A folded trough of 3 mm sheet rides up and down a drilling rig's mast and holds the end of a hose carrier. One of its sides is held by a bracket. The other stands free, and it flutters and gets knocked.

Please design a side plate that stiffens the free side at the trough's lower end and shields the carrier there. With the trough's lower back corner as datum, that side is a flat face 150 mm deep and 1,060 mm high. The shield should reach at least 130 mm beyond the side's front edge, over at least the lowest 250 mm.

There is no working load beyond knocks, wind and vibration. It lives outdoors at -15 to 45 °C. We need 12 a year.

A flat plate does both jobs, so I add no folds. It is 5 mm S355, cut to 250 × 300 mm and welded to the outside of the trough's free side.

About 100 mm of its width lies on the sheet, where the two together are 8 mm thick. The other 148 mm or so stands out past the front edge as the shield. The 300 mm height starts level with the trough's lower end.

All four corners have a 15 mm radius, so that a hose or sleeve that brushes past doesn't catch.

The model, in build123d:

```python
"""Guide cheek, from its own lower back corner, which lies 48 mm in front of the trough's.

x points to the front, y up and z away from the trough's side.
"""

import math
from build123d import *

Z = Vector(0, 0, 1)
ADD = Mode.ADD


def outline(corners, plane=Plane.XY):
    """A sketch through corners (x, y) or (x, y, radius)."""
    marks = []
    for before, corner, after in zip(corners[-1:] + corners[:-1], corners, corners[1:] + corners[:1]):
        at = Vector(corner[:2])
        back, on = (Vector(before[:2]) - at).normalized(), (Vector(after[:2]) - at).normalized()
        if len(corner) == 2:
            marks.append([at])
            continue
        r, half = corner[2], math.radians(back.get_angle(on)) / 2
        marks.append([at + back * (r / math.tan(half)), at + (back + on).normalized() * (r / math.sin(half) - r), at + on * (r / math.tan(half))])
    with BuildSketch(plane) as sketch:
        with BuildLine():
            for mark, following in zip(marks, marks[1:] + marks[:1]):
                if len(mark) == 3:
                    ThreePointArc(*mark)
                if (following[0] - mark[-1]).length > 1e-6:
                    Line(mark[-1], following[0])
        make_face()
    return sketch.sketch


def oblong(x0, x1, y0, y1, r=0):
    return [(x, y, r) if r else (x, y) for x, y in ((x0, y0), (x1, y0), (x1, y1), (x0, y1))]


def plate(t, corners, z=0, mode=ADD):
    extrude(outline(corners, Plane.XY.offset(z)), amount=t, dir=Z, mode=mode)


with BuildPart() as p:
    plate(5, oblong(0, 250, 0, 300, 15))

result = p.part
```
